The ball valves of a solvent pump close on a small ring. Design that ring.

- Housing: a stainless bore of 6.5 mm with a flat floor, and a 4 mm hole in the middle of the floor. Flow comes up through the hole.
- Ball: alumina, 5 mm. When closed, its centre must lie about 4.8 mm above the floor, where its spring has the right length.
- The spring is light: the valve opens at about 0.1 bar, so the ring must seal without help from it.
- Closed, it holds back up to 17 bar from above.
- Open, it passes up to 410 mL/min.
- It must stay in place with no other part to hold it.
- Liquids: water, ethanol, methanol, hexane, ethyl acetate and dichloromethane, 15 to 40 °C.
- Each instrument has four such valves, which makes 2400 rings a year.

With only a light spring behind it, the ball needs a seat that takes its shape. PEEK is softer than alumina, so after the ring is pressed in, the ball is pressed into the cone and coins its own sealing band. None of the solvents dissolves it; how far dichloromethane swells it is to be tested.

The cone has 90° and runs from the 3 mm bore to a 4.4 mm mouth. A 5 mm ball touches it at 5 x cos 45° = 3.54 mm, clear of both edges. At 17 bar the ball is held down with 1.7 x 9.8 mm² = 17 N. With the ring 3.5 mm long, the ball's centre comes to 4.8 mm above the floor.

The 3 mm bore passes 410 mL/min at about 1 m/s.

Outside, 6.58 mm in a 6.5 mm bore holds the ring by its own press fit, and a 0.6 mm lead-in starts it straight. Outside and cone are turned in one chucking, so the cone is true to the housing.

CAD program (build123d, mm):

```python
"""Ball seat."""

from build123d import *

Z = Vector(0, 0, 1)
CUT = Mode.SUBTRACT
CHAMBER_D = 6.5
SEAT_D, SEAT_L, SEAT_MOUTH = 3, 3.5, 4.4  # a cone of 90 degrees


def rods(points, way, d, length, mode=Mode.ADD):
    with Locations([Plane(Vector(p), z_dir=way).location for p in points]):
        Cylinder(d / 2, length, align=(Align.CENTER, Align.CENTER, Align.MIN), mode=mode)


def holes(points, way, *steps):
    """Holes from the points along a way; each step is a diameter and a depth."""
    for d, depth in steps:
        rods(points, way, d, depth, CUT)


def turned(*steps, mode=Mode.ADD):
    """A solid of revolution about z from (diameter, z) points."""
    points = [(0, steps[0][1]), *[(d / 2, z) for d, z in steps], (0, steps[-1][1])]
    with BuildSketch(Plane.XZ) as half:
        Polygon(*points, align=None)
    revolve(half.sketch, Axis.Z, mode=mode)


d, cone = CHAMBER_D + 0.08, (SEAT_MOUTH - SEAT_D) / 2
with BuildPart() as seat:
    turned((d - 0.6, 0), (d, 0.6), (d, SEAT_L))
    turned((SEAT_D, SEAT_L - cone), (SEAT_MOUTH, SEAT_L), mode=CUT)
    holes([Z * SEAT_L], -Z, (SEAT_D, SEAT_L))

result = seat.part
```
